- Closes the top of a round floating robot, watertight, for five robots a year.
- Lies on a ring gasket, 498 mm outside and 452 mm inside, on an aluminium flange of 500 mm diameter.
- Twelve bolts, evenly spaced on a 475 mm circle. Each clamps a 10 mm washer on a metal spacer whose 7 mm neck passes through the lid.
- From the flange's top: squeezed gasket at 2 mm, undersides of the washers at 5 mm. The gasket pushes the lid up against each washer with 105 N.
- A satellite receiver and a radio antenna work directly underneath.
- A stiffening ring, 446 by 416 mm, and a foam liner are bonded to the underside.
- Sun can heat the lid 40 K above the water-cooled flange. Hole positions in lid and flange may each be 0.1 mm out.
- A rope drags across the top.

The antenna underneath rules out metal, so the lid is PVC sheet, routed with its sealing face down and untouched. The room between gasket and washers sets the thickness: 5 - 2 = 3 mm. The diameter matches the flange, 500 mm.

Heat decides the holes. At the bolt circle the lid grows 237.5 x 40 x 0.00007 = 0.7 mm, and hole errors add 0.2 mm. Round holes close on the 7 mm necks would jam, so the twelve holes are radial slots, 9 mm long, with 1 mm of travel each way. Across, 7.4 mm leaves 0.2 mm a side, which keeps the lid centred.

Under each washer about 24 mm² of PVC remains, so the gasket's 105 N presses with 4.4 MPa, which the plastic bears easily when cool; creep in hot sun is to be tested. The upper edge has a 0.4 mm chamfer, so the rope meets no sharp corner.

CAD program (CadQuery, mm):

```python
"""Lid. Its underside, the sealing face, is at z = 0, which is 2 mm above the flange's top."""

import cadquery as cq

EDGE = 0.4  # chamfer round the upper edge, for the rope
RIM_D = 500
LID_T = 3
BOLTS = 12
BOLT_CIRCLE = 475
LID_SLOT_L, LID_SLOT_W = 9, 7.4  # radial, under the washers: 1 each way, of which 40 K of sun takes 0.7

slots = (
    cq.Workplane("XY")
    .polarArray(BOLT_CIRCLE / 2, 0, 360, BOLTS)
    .slot2D(LID_SLOT_L, LID_SLOT_W)
    .extrude(LID_T)
)

lid = (
    cq.Workplane("XY")
    .circle(RIM_D / 2)
    .extrude(LID_T)
    .faces(">Z")
    .edges()
    .chamfer(EDGE)
    .cut(slots)
)

result = lid
```
